Users bolt their grippers to this piece, the last one of a 60 kg robot. It turns with the final reducer's output.

Datum: the reducer's output face, with forward positive. The output is 94 mm in diameter and has six M8 threads on 46 mm. The reducer's fixed case, 110 mm across, ends at -16, and a fixed zero mark reaches forward to -13 at the top. The flange needs a matching mark, read with a 5 mm gauge pin.

The tool face lies at +24 and follows ISO 9409-1-100-6-M8: 125 mm outside, six M8 on 100 mm, a 63 mm centring recess and an 8 mm pin hole on the bolt circle. A hose holder clamps round the outside from 0 to 20.

Peak torque is 450 Nm. Grippers are changed often, amid coolant and chips. Production: 200 a year.

Frequent tool changes wear threads, so the flange is turned from C45 steel and not aluminium, although it sits at the arm's far end. Holes and pockets are milled afterwards.

The standard fixes the tool face. The rest follows from the reducer: six M8 at 25 kN transmit 6×25×0.15×23 = 517 Nm by friction, a modest margin over 450 Nm, so they must be high-strength screws tightened to torque. Their heads sink below the 63 mm recess, whose floor lies 6 mm deep, so that a gripper's spigot clears them.

At the back a rim runs 12 mm over the output's edge. It centres the flange on 94 mm and stops 4 mm short of the fixed case. It also makes the outside 36 mm long, ample for the 20 mm hose clamp. A notch for the gauge pin, 5 mm wide and 3 mm deep, starts at the rim's rear edge, 1 mm from the fixed mark.

A 25 mm hole through the middle saves some weight.

CAD program (CadQuery, mm):

```python
"""Tool flange."""

import cadquery as cq

FLANGE_REACH = 170
REDUCER_OUTPUT, REDUCER_LENGTH = 94, 56
OUT_PCD, OUT_N = 46, 6
GAUGE_D = 5
NOTCH_DEPTH = 3
NOTCH_L = 8
A6_SEAT = -90
TOOL_D, TOOL_PCD, TOOL_PILOT = 125, 100, 63  # ISO 9409-1-100-6-M8
M8, M8_PITCH, M8_TAP_DRILL, M8_CLEAR, M8_HEAD = 8, 1.25, 6.8, 9, 13
LEAD = 0.4

TOOL_T = FLANGE_REACH + A6_SEAT - REDUCER_LENGTH

r = TOOL_D / 2
part = (
    cq.Workplane("XY", origin=(0, 0, -12))
    .circle(r)
    .extrude(TOOL_T + 12)
    .edges("%CIRCLE")
    .chamfer(1)
)

# Fitting bores with lead-in chamfers
part = part.faces("<Z").workplane().circle(REDUCER_OUTPUT / 2).cutBlind(-12)
part = part.faces("<Z").edges(cq.selectors.RadiusNthSelector(0)).chamfer(LEAD)
part = part.faces(">Z").workplane().circle(TOOL_PILOT / 2).cutBlind(-6)
part = part.faces(">Z").edges(cq.selectors.RadiusNthSelector(0)).chamfer(LEAD)

part = part.faces(">Z").workplane().hole(25)

# Counterbored output screws
part = (
    part.faces(">Z")
    .workplane(offset=-6)
    .polarArray(OUT_PCD / 2, 180 / OUT_N, 360, OUT_N)
    .cboreHole(M8_CLEAR, M8_HEAD + 2, TOOL_T - 6 - 8)
)

# Blind threads, with the tap drill three pitches deeper
part = (
    part.faces(">Z")
    .workplane()
    .polarArray(TOOL_PCD / 2, 0, 360, 6)
    .cboreHole(M8_TAP_DRILL, M8, 14, 14 + 3 * M8_PITCH)
)

# Dowel hole
part = part.faces(">Z").workplane().pushPoints([(0, TOOL_PCD / 2)]).hole(8, 10)

# Gauge notch
notch = (
    cq.Workplane("XZ", origin=(0, r - NOTCH_DEPTH, 0))
    .center(0, NOTCH_L / 2 - 12)
    .slot2D(NOTCH_L + GAUGE_D, GAUGE_D, 90)
    .extrude(-(NOTCH_DEPTH + 1))
)

result = part.cut(notch)
```
